At its rear, a 2.5 kg resist pump needs a removable link to the coating track. Two M3 threads lie 47 mm apart in the case's deck, and two M4 holes 36 mm apart in the track, 18.5 mm behind them, at the same height and about the same centre line; the case ends 9 mm behind the M3 threads. The pump's front stands on the track; the link may be pulled down at its M3 screws with the pump's whole weight, stands in solvent vapour, must conduct to the deck for the earth, and has 66 mm of width; 800 are needed a year.

Both pairs of screws lie at one height, so a flat plate is enough and nothing has to be bent. I cut it by laser from 1 mm stainless steel 304 and tumble off the burrs. The steel needs no coating in solvent vapour, so its bare faces conduct to the screws.

The plate is 30 x 58 mm. Its 3.4 mm holes for M3 lie 4.5 mm from the front edge, and the 4.5 mm holes for M4 lie 7 mm from the rear edge. With 0.2 and 0.25 mm of play a side, they take up small errors between pump and track.

If the whole 2.5 kg hung on the M3 screws, the plate would bend most across the M4 holes, where 58 - 9 = 49 mm of width remain: 24.5 x 18.5/(49 x 1²/6) = 56 MPa. The steel yields at about 200. The corners are rounded to 2 mm.

CAD program (build123d, mm):

```python
"""Rear tab."""

from build123d import *

CLEAR_M3 = 3.4
WIDTH = 58
MOUNT_Y = 18
SCREW_Y = 23.5
TAB_X, TAB_LENGTH, TAB_T, TAB_R = 236.5, 30, 1, 2
TAB_SCREW_X, TAB_HOLE_X, TAB_HOLE_D = 241, 259.5, 4.5
TAB_SCREWS = [(TAB_SCREW_X, y) for y in (-SCREW_Y, SCREW_Y)]

with BuildPart() as part:
    with BuildSketch():
        RectangleRounded(TAB_LENGTH, WIDTH, TAB_R, align=(Align.MIN, Align.CENTER))
        with Locations(*((x - TAB_X, y) for x, y in TAB_SCREWS)):
            Circle(CLEAR_M3 / 2, mode=Mode.SUBTRACT)
        with Locations((TAB_HOLE_X - TAB_X, -MOUNT_Y), (TAB_HOLE_X - TAB_X, MOUNT_Y)):
            Circle(TAB_HOLE_D / 2, mode=Mode.SUBTRACT)  # for M4 screws
    extrude(amount=TAB_T)

result = part.part
```
